- Seals the hole through which a rocking lever leaves an exhaust housing. Some leakage is allowed, since the gas there is at low pressure.
- The hole is 12 mm, in a flat seat 18 mm wide. Its centre is 8.4 mm from one edge of the seat, and 9.5 mm from a wall that rises at one end.
- The lever's neck is 11.0 mm and round. It rocks through 6.5 degrees about a pivot 5 mm below the seat, and tilts up to 4.2 degrees from square.
- A coil spring, 14.4 mm inside and 17 mm outside, presses on the part with about 12 N.
- Too hot for rubber; corrosive gas.
- 1,500 a year.

The neck moves sideways by 5 mm × sin 6.5° = 0.6 mm at the seat, so a fixed ring would need a wide gap. I let a flat washer float: the spring holds it on the seat, and the neck pushes it along.

The bore is 11.1 mm, only 0.05 mm a side. A full-thickness bore would use up nearly all of that play when the neck tilts by 4.2 degrees. The hole is therefore countersunk at 45 degrees and leaves a land of just 0.2 mm.

At 18 mm outside, the washer still reaches more than 2.5 mm past the edge of the 12 mm hole at either end of its slide, and the spring has a flat to stand on. On the hole's near side the seat is only 8.4 − 6 = 2.4 mm wide; the washer covers all of it and overhangs its edge by less than 1 mm. It is 0.91 mm thick 304 stainless, which stands the gas. Laser cutting gives the blank; the bore is then reamed and countersunk.

The part in FreeCAD (millimetres):

```python
"""Slot washer. A floating seal: close on the lever's neck and sprung onto its seat, it covers the hole and slides as the lever rocks."""

import FreeCAD as App
import Part
from FreeCAD import Vector

SEAL_D, SEAL_ID, SEAL_T, SEAL_LAND = 18, 11.1, 0.91, 0.2  # countersunk, so that the neck can tilt in it


def turned(points):
    """The solid of a half section (radius, z) about Z."""
    outline = [Vector(x, 0, z) for x, z in points]
    face = Part.Face(Part.makePolygon(outline + outline[:1]))
    return face.revolve(Vector(0, 0, 0), Vector(0, 0, 1), 360)


r = SEAL_ID / 2

result = turned([(r, 0), (SEAL_D / 2, 0), (SEAL_D / 2, SEAL_T), (r + SEAL_T - SEAL_LAND, SEAL_T), (r, SEAL_LAND)])
Part.show(result)
```
